This covers the end of a tracked pool cleaner and carries the outer wheels of its track. The same part, turned half round, serves both ends, so 60,000 a year, in sun and chlorine. Datum: the cleaner's middle, x outward, y along, z up from under the track. The track lies at x = 163 to 189. Bearings 15 x 28 x 7 with acetal rings, centred at x = 176, sit at (y, z) = (±156, 32.5) and (0, 120); each may be pulled with 320 N. Brushes 78 in diameter turn about the axes at y = ±156, out to x = 147. The inner shell's screw bosses meet the cover's at (±75, 36) x = 180, (±92, 178) x = 168, (0, 234) x = 163 and (±69, 102) x = 179.5. The first five have flared sockets there, 3 deep and 8.65 wide at the floor; the last two also carry idler bearings, whose inner rings the cover keeps on. At z = 208 a handle slide, with a plate at x = 173 to 176 and a 13 mm neck, travels 84 along y and lifts with 100 N. A cord grommet needs a 12 mm hole in a wall 7 thick at (0, 178).

Sun and knocks point to ASA, injection-moulded with 2.5 mm walls and drawn along x. Everything is symmetrical about y = 0, so one mould serves both ends; the unused cord hole gets a plug. That hole's draft starts at the inner face of its wall, x = 188.5, so it measures 12.0 to 12.2 mm there. Started at x = 180, it would measure 12.3 to 12.5 mm, too wide for the grommet.

Three hollow posts carry the bearings. Each has six narrow lands that crush to the bore, and a 4 mm cone to lead it in. The 320 N pull acts 15 mm from the ribs: 4,800 N mm over about 500 mm³ is 9.6 MPa.

Ribs 1.6 thick begin at x = 191, 2 mm outside the track. Three run from one roller post to the other and three more up through the centre post, so the track's pull passes from post to post and not through the curved skin.

Seven bosses take screws from inside, which leaves the outside clean. The handle's neck runs in a slot 97 long and 13.5 high, at the bottom of a recessed well, and the slot's ends stop it.

The model, in CadQuery:

```python
"""Side cover."""

import math
import cadquery as cq

WALL, DRAFT, LEAST_DRAFT = 2.5, 1.0, 0.6
GRIP = 0.08  # interference of the press fits
COVER_X, COVER_TOP_Z = 121, 279
SHIELD_ROWS = [(7, 80, 83.5, 16, 6), (30, 100, 85, 24, 9), (60, 122, 85.5, 33, 11), (90, 141, 85, 40, 11), (122, 151, 83.5, 46, 12), (152, 150, 79.5, 46, 13), (172, 144, 74, 45, 12),
               (190, 135, 69.5, 42, 10.5), (210, 124, 65, 40, 9), (232, 112, 60, 38, 9), (252, 100, 54, 34, 9), (266, 87, 45, 28, 8), (275, 71, 34, 22, 6), (280, 52, 20, 14, 4)]
EAR_ROWS = [(4, 170, 77.5, 10, 1), (14, 182, 79.5, 11, 1), (32, 188.5, 80, 12, 1), (52, 185, 80, 15, 1.5), (70, 175, 79.5, 22, 2), (90, 166, 77.5, 34, 4), (104, 161, 73.5, 42, 7), (118, 147, 64, 44, 8)]
FENDER_Z, NOSE_Z = 93, 71  # lower edges over the brush and over the track
BRACE_L, BRACE_T, BRACE_PITCH = 84, 1.6, 7  # ribs round and between the bearing posts
CORD_Z, CORD_HOLE_D, CORD_PAD = 178, 12, (188.5, 195.5)
CRESCENTS, CRESCENT_DEPTH = [[(147, 136), (128, 144), (100, 155), (128, 149.5)], [(94, 246), (61, 185), (10, 146), (57.5, 188)]], 1
TRACK_X, TRACK_W = 163, 26
BAND = 3.5
LUG_H = 4.5
PITCH, ROLLER_TEETH = 16.5, 10
ROLLER_R = ROLLER_TEETH * PITCH / (2 * math.pi)  # to the middle of the band
ROLLER_Y, ROLLER_Z = 156, ROLLER_R + BAND / 2 + LUG_H
DRIVE_Z, IDLER_Y, IDLER_Z = 120, 69, 102  # the way round is 54 pitches
FLANGE_X = 160
BEARING_BORE = 15
BEARING_W = 7
BEARING_X = TRACK_X + (TRACK_W - BEARING_W) / 2
SHOULDER_X, SHOULDER_D = BEARING_X + BEARING_W, 17.5
POST_NOSE = 4
POST_LANDS = 6
IDLERS = [(-IDLER_Y, IDLER_Z), (IDLER_Y, IDLER_Z)]
ROLLERS = [(-ROLLER_Y, ROLLER_Z), (ROLLER_Y, ROLLER_Z)]
COVER_SCREWS = [(-75, 36, 180), (75, 36, 180), (-92, 178, 168), (92, 178, 168), (0, 234, 163), *[(*at, SHOULDER_X) for at in IDLERS]]
PIVOT_Y = -42
PIVOT_Z = 208
NECK_D = 13
SLIDE_PLATE_X = 173


def lean(length, draft=DRAFT):
    return abs(length) * math.tan(math.radians(draft))


def prism(start, end, y, z, width, height, radius=0, draft=DRAFT, grow=0):
    """A rectangle centred on (y, z), drawn out along x; a positive draft narrows it toward the end."""
    sketches = []
    for g in (grow, grow - lean(end - start, draft)):
        sketch = cq.Sketch().rect(width + 2 * g, height + 2 * g)
        sketches.append(sketch.vertices().fillet(radius + g) if radius else sketch)
    near, far = sketches
    return (
        cq.Workplane("YZ", origin=(start, y, z))
        .placeSketch(near, far.moved(cq.Location(cq.Vector(0, 0, end - start))))
        .loft(ruled=True)
        .val()
    )


def below(start, end, top, draft):
    """All the room under a height, from start to end along x."""
    return prism(start, end, 0, (top - 50) / 2, 500, top + 50, draft=draft)


def rod(start, end, at, d, draft=DRAFT):
    """A round along x; a positive draft narrows it toward the end."""
    length = end - start
    return cq.Solid.makeCone(d / 2, d / 2 - lean(length, draft), length, cq.Vector(start, *at), cq.Vector(1, 0, 0))


def eased(rows, count):
    """Rows at even steps, on curves that pass through the given ones and never overshoot them."""
    steps = [math.dist(a[:4], b[:4]) for a, b in zip(rows, rows[1:])]
    rates = [[(v - u) / h for u, v in zip(a, b)] for a, b, h in zip(rows, rows[1:], steps)]
    slopes = [rates[0], *([2 * p * q / (p + q) if p * q > 0 else 0 for p, q in zip(a, b)] for a, b in zip(rates, rates[1:])), rates[-1]]
    out = []
    for i in range(count):
        s, k = i * sum(steps) / (count - 1), 0
        while k < len(steps) - 1 and s > steps[k]:
            s, k = s - steps[k], k + 1
        t, h = s / steps[k], steps[k]
        out.append([(1 + 2 * t) * (1 - t) ** 2 * a + t * (1 - t) ** 2 * h * p + t * t * (3 - 2 * t) * b + t * t * (t - 1) * h * q
                    for a, b, p, q in zip(rows[k], rows[k + 1], slopes[k], slopes[k + 1])])
    return out


def bearing_post(straight, cone, tip):
    """z = 0 is its shoulder. A cone leads in, and narrow lands crush to the bore, so the acetal ring isn't stretched."""
    r, end = (BEARING_BORE + GRIP) / 2, straight + cone
    core_r = (BEARING_BORE - 0.8) / 2
    lands = cq.Workplane("XY").polarArray(7.5, 0, 360, POST_LANDS).rect(5, 2).extrude(end)
    flutes = (
        cq.Workplane("XY")
        .circle((BEARING_BORE + 2) / 2)
        .extrude(end)
        .cut(cq.Solid.makeCone(core_r, core_r - lean(end), end))
        .cut(lands)
    )
    return (
        cq.Workplane("XZ")
        .polyline([(0, 0), (r, 0), (r, straight), (tip / 2, end), (0, end)])
        .close()
        .revolve(360, (0, 0), (0, 1))
        .cut(flutes)
        .val()
    )


def cover_section(z, half, depth, corner, crown):
    side = [(half, 0), (half - 1.2, 0.6 * (depth - crown - corner / 2)), (half - 0.12 * corner - 1, depth - crown - 0.15 * corner), (half - 1.3 * corner, depth - 0.7 * crown), (0.3 * half, depth)]
    poles = [cq.Vector(COVER_X + x, y, z) for y, x in [*side, *[(-y, x) for y, x in reversed(side)]]]
    # where the cubic B-spline of these poles passes its knots
    knots = [
        poles[0],
        (poles[1] * 3 + poles[2] * 7 + poles[3] * 2) * (1 / 12),
        *[(a + b * 4 + c) * (1 / 6) for a, b, c in zip(poles[2:6], poles[3:7], poles[4:8])],
        (poles[8] * 3 + poles[7] * 7 + poles[6] * 2) * (1 / 12),
        poles[9],
    ]
    tangents = [(poles[1] - poles[0]) * 3, (poles[9] - poles[8]) * 3]
    curve = cq.Edge.makeSpline(knots, tangents=tangents, parameters=[float(k) for k in range(8)], scale=False)
    return cq.Wire.assembleEdges([curve, cq.Edge.makeLine(poles[-1], poles[0])])


def cover_loft(rows, inset):
    sections = []
    for k, (z, half, depth, corner, crown) in enumerate(rows):
        a, b = rows[max(k - 1, 0)], rows[min(k + 1, len(rows) - 1)]
        front, side = (math.atan2(a[i] - b[i], b[0] - a[0]) for i in (1, 2))
        drop = inset * math.sin(side)
        sections.append(cover_section(z - (drop if k else inset), half - (inset - drop * math.sin(front)) / math.cos(front), depth - inset * math.cos(side), corner - inset, crown))
    return cq.Solid.makeLoft(sections)


def cover_form(inset=0):
    under = below(COVER_X + 60, 220, SHIELD_ROWS[0][0] + inset, draft=-DRAFT)  # a ledge joins the shield's foot to the ears' wall
    return (
        cq.Workplane(obj=cover_loft(eased(SHIELD_ROWS, 20), inset))
        .cut(under)
        .union(cq.Workplane(obj=cover_loft(eased(EAR_ROWS, 12), inset)))
        .intersect(below(COVER_X - 1, 220, COVER_TOP_Z - inset, draft=1.5))
    )


def cover_openings():
    """Room for the brushes and the tracks."""
    return [cq.Workplane(obj=below(COVER_X - 5, x, z, draft=2)) for x, z in ((FLANGE_X + 1, FENDER_Z), (TRACK_X + TRACK_W + 1.5, NOSE_Z))]


WELL_X, HANDLE_WELL = SLIDE_PLATE_X + 3.2 + WALL, (0, PIVOT_Z - 2, 122, 28, 13.5)


def crescent(form, points, side):
    tip, lower, tail, upper = ((side * y, z) for y, z in points)
    return (
        cq.Workplane("YZ", origin=(COVER_X + 5, 0, 0))
        .moveTo(*tip)
        .threePointArc(lower, tail)
        .threePointArc(upper, tip)
        .close()
        .extrude(100)
        .cut(form.translate((-0.85 * CRESCENT_DEPTH, -side * 0.6 * CRESCENT_DEPTH, 0)))
    )


axles, slot = [*ROLLERS, (0, DRIVE_Z)], (0, PIVOT_Z, NECK_D - 2 * PIVOT_Y, NECK_D + 0.5, NECK_D / 2)
braces = [(*at, *size) for at in axles for size in ((BRACE_L, BRACE_T), (BRACE_T, BRACE_L))]
beams = [(0, ROLLER_Z + k * BRACE_PITCH, 2 * ROLLER_Y, BRACE_T) for k in (-1, 0, 1)]
foot, head = ROLLER_Z + BRACE_PITCH, DRIVE_Z + BRACE_L / 2
uprights = [(k * BRACE_PITCH, (foot + head) / 2, BRACE_T, head - foot) for k in (-1, 0, 1)]
crosses = [(*at, *size) for at in IDLERS for size in ((SHOULDER_D, 1.4), (1.4, SHOULDER_D))]

post = bearing_post(BEARING_W, POST_NOSE, 12.8)
parts = [rod(SHOULDER_X, 210, at, SHOULDER_D, draft=-DRAFT) for at in axles]
parts += [post.moved(cq.Plane(origin=(SHOULDER_X, *at), xDir=(0, 0, 1), normal=(-1, 0, 0)).location) for at in axles]
parts += [rod(x, 210, (y, z), 8.4, draft=-DRAFT) for y, z, x in COVER_SCREWS]
parts += [prism(SHOULDER_X, 210, *cross, draft=-LEAST_DRAFT) for cross in crosses]
parts += [prism(TRACK_X + TRACK_W + 2, 210, *rib, draft=-LEAST_DRAFT) for rib in [*braces, *beams, *uprights]]  # they carry the track's pull from post to post
parts += [prism(WELL_X - WALL, 210, *HANDLE_WELL, draft=-3, grow=WALL)]
fittings = cq.Workplane("YZ", origin=(CORD_PAD[0], 0, CORD_Z)).circle(19 / 2).extrude(210 - CORD_PAD[0])
for part in parts:
    fittings = fittings.union(cq.Workplane(obj=part))

form = cover_form()
cover = form
for points in CRESCENTS:
    for side in (-1, 1):
        cover = cover.cut(crescent(form, points, side))
cover = cover.cut(cover_form(WALL).cut(fittings))
for opening in cover_openings():
    cover = cover.cut(opening.cut(fittings))
cover = cover.union(cq.Workplane(obj=rod(CORD_PAD[0] + 1, CORD_PAD[1], (0, CORD_Z), 18, draft=5)))

holes = [rod(BEARING_X - POST_NOSE, 201 if z == DRIVE_Z else 197, (y, z), 10.8, draft=LEAST_DRAFT) for y, z in axles]
holes += [rod(x, 198 if z < DRIVE_Z else x + 11.5, (y, z), 3.5, draft=LEAST_DRAFT) for y, z, x in COVER_SCREWS]
holes += [
    prism(WELL_X, 210, *HANDLE_WELL, draft=-3),
    prism(SLIDE_PLATE_X, 200, *slot, draft=-DRAFT),
    rod(CORD_PAD[0], 200, (0, CORD_Z), CORD_HOLE_D, draft=-DRAFT),
]
cover = cover.cut(cq.Workplane("XY").newObject(holes))

result = cover
```
